The moving end of a cable chain needs a support on the bridge that it follows, front to back, over up to 152 mm. Two machines use it: 800 a year.

Take x right from the chain's centre line, y back from the chain's rear end, z up from the bridge.

The chain's end sits at z 43, is 10 mm wide, and takes M2 screws at x 0, y −2.5 and −8. Straight below, a fixed bar runs along y: x ±6.35, z 16.7 to 23, with the chain's lower run on it up to z 30. The post passes along this bar and must never touch it.

The bridge has M3 threads at x −21 and −28, y −8. Behind the post a belt runs along x on the bridge, with its near face at y 1.03, z 2.5 to 8.5. On the smaller machine the belt's idler, 13 mm across its flanges and from z 1 to 10, turns about x −34.5, y 6.5. The post must clear both. Four leads climb to the chain on the left, and their M4 clip belongs at y −7, z 25, facing left. Chain drag is 5 N at most.

The bar occupies the space right under the chain, so the post has to stand beside it and reach over. That gives a Z: a foot to the left, an upright, and an arm to the right at the top.

The upright's right face is at x −8, which leaves 1.65 mm to the bar. The arm is 5 mm thick, so its underside at z 38 clears the lower run by 8 mm. It ends at x 5, flush with the chain.

I mill it from aluminium, 16 mm wide. Its rear face at y 0 leaves 1.03 mm to the belt and 0.46 mm to the idler's flange. The play of the two foot screws could turn the post and take 0.94 mm of the first, so it is held parallel to the belt while they are tightened. The upright is 6 mm thick and takes the clip's M4 thread directly, with eight turns. The chain's M2 screws go into the arm, so there are no loose nuts. Drag bends the upright along its 16 mm side: 5 N × 41.5 mm over 256 mm³ is 0.8 MPa. Strength is no issue; the sections follow from the threads. Both inner corners have a 3.5 mm radius for the cutter.

The model, in FreeCAD:

```python
"""Chain post. The brief's zero point lies here at x -31, y 3, z 30; the axes point the same way."""

import FreeCAD as App
import Part
from FreeCAD import Vector

CLEAR = {2: 2.4, 2.5: 2.9, 3: 3.4, 4: 4.5, 5: 5.5, 6: 6.6, 8: 9}  # ISO 273 clearance holes
CHAIN_W = 10
CHAIN_R = 10
CHAIN_END_SCREWS = (2.5, 8)
BRIDGE_Z = 24
BRIDGE_T = 6
BRIDGE_TOP = BRIDGE_Z + BRIDGE_T
Y_CHAIN_X = -31
Y_CHAIN_Z = 53
CHAIN_POST = dict(x=(-45, -39), y=(-13, 3), t=5, r=3.5, toe=-63, screws=(-52, -59), clip=(-4, 55))
UP = Vector(0, 0, 1)
LEFT = Vector(-1, 0, 0)


def drilled(points, way, d, depth):
    """Holes from points on a face that looks that way."""
    return [Part.makeCylinder(d / 2, depth, Vector(*p), -way) for p in points]


def tapped(points, way, m, depth):
    return drilled(points, way, m, depth)


p, top, tip = CHAIN_POST, Y_CHAIN_Z + 2 * CHAIN_R, Y_CHAIN_X + CHAIN_W / 2
(left, right), sole = p["x"], BRIDGE_TOP + p["t"]
front, rear = p["y"]
outline = [(p["toe"], BRIDGE_TOP), (right, BRIDGE_TOP), (right, top - p["t"]), (tip, top - p["t"]),
           (tip, top), (left, top), (left, sole), (p["toe"], sole)]
wire = Part.makePolygon([Vector(x, front, z) for x, z in outline + outline[:1]])
post = Part.Face(wire).extrude(Vector(0, rear - front, 0))

corners = [Vector(x, (front + rear) / 2, z) for x, z in ((right, top - p["t"]), (left, sole))]
post = post.makeFillet(p["r"], [e for e in post.Edges if any(e.CenterOfMass.isEqual(c, 0.001) for c in corners)])

holes = drilled([(x, (front + rear) / 2, sole) for x in p["screws"]], UP, CLEAR[3], p["t"])
holes += tapped([(left, *p["clip"])], LEFT, 4, right - left)
holes += tapped([(Y_CHAIN_X, rear - y, top) for y in CHAIN_END_SCREWS], UP, 2, p["t"])

result = post.cut(holes)
Part.show(result)
```
